A hand has to open this furnace door and work its latch in one grip. Design the handle.

The datum is the front face of the door's inner pan, 1.52 stainless sheet. It has two 4.5 holes, 144 apart on a vertical line, which a screwdriver can reach only from the door's inner side. The thin outer skin lies in front, its outer face at 6, with a 10 mm hole over each pan hole. The skin must not carry the handle's load.

The latch knob sits halfway up, its axis 17.9 to one side of the holes' line. It is 15 across, ends 16.5 from the datum and is lifted 5.5 by the thumb.

Fingers need at least 30 between grip and skin. Normal pull is about 10 N, but someone will tug at a latched door, so allow 200 N at mid-grip. Quantity is 200 a year.

I bend one U from 9.525 mm (3/8 inch) stainless 304 rod. It passes the skin's 10 mm holes and stands with both feet on the pan, so the skin carries nothing.

The grip's centre line is 45 from the pan. Less half the rod and the 6 to the skin, 34 is left for fingers. Bends of 20 radius leave a straight grip of 104. Seen from the front, the rod passes the latch knob with 17.9 - 7.5 - 4.8 = 5.6 to spare, close enough for the thumb to reach it from the grip.

Taken as a beam merely resting on its legs, the grip sees 200 x 144 / 4 = 7200 N mm, or 7200 / (π x 9.525³ / 32) = 85 N/mm², well within what 304 bears.

Each foot is tapped M4, 12 deep, for a screw from inside the door. The drilled hole ends at 14, and the bend starts at 25, so the thread lies wholly in straight rod.

The model, in CadQuery:

```python
"""Door handle. The origin is on the pan's front face, midway between its two holes; x points up the door and z out of it."""

import cadquery as cq

M4_D, M4_CORE = 4, 3.3
ROD_D, ROD_TAP_L = 9.525, 12  # 3/8 inch rod, and the M4 thread in its end
CHOKE_PITCH = 24
CHOKE_SLOTS = (14, 7)
CHOKE_SPAN = [(count - 1) * CHOKE_PITCH for count in CHOKE_SLOTS]  # the second, 144, is the pitch of the pan's two holes
HANDLE_PITCH = CHOKE_SPAN[1]
HANDLE_STAND = 45
HANDLE_BEND = 20


def drill(d, depth, *places):
    return cq.Workplane("XY").pushPoints(places).circle(d / 2).extrude(depth)


half, stand = HANDLE_PITCH / 2, HANDLE_STAND
path = (
    cq.Workplane("XZ")
    .moveTo(-half, 0)
    .lineTo(-half, stand - HANDLE_BEND)
    .tangentArcPoint((HANDLE_BEND, HANDLE_BEND))
    .lineTo(half - HANDLE_BEND, stand)
    .tangentArcPoint((HANDLE_BEND, -HANDLE_BEND))
    .lineTo(half, 0)
)
handle = (
    cq.Workplane("XY", origin=(-half, 0, 0))
    .circle(ROD_D / 2)
    .sweep(path)
    .cut(drill(M4_D, ROD_TAP_L, (-half, 0), (half, 0)))
    .cut(drill(M4_CORE, ROD_TAP_L + 2, (-half, 0), (half, 0)))
)

result = handle
```
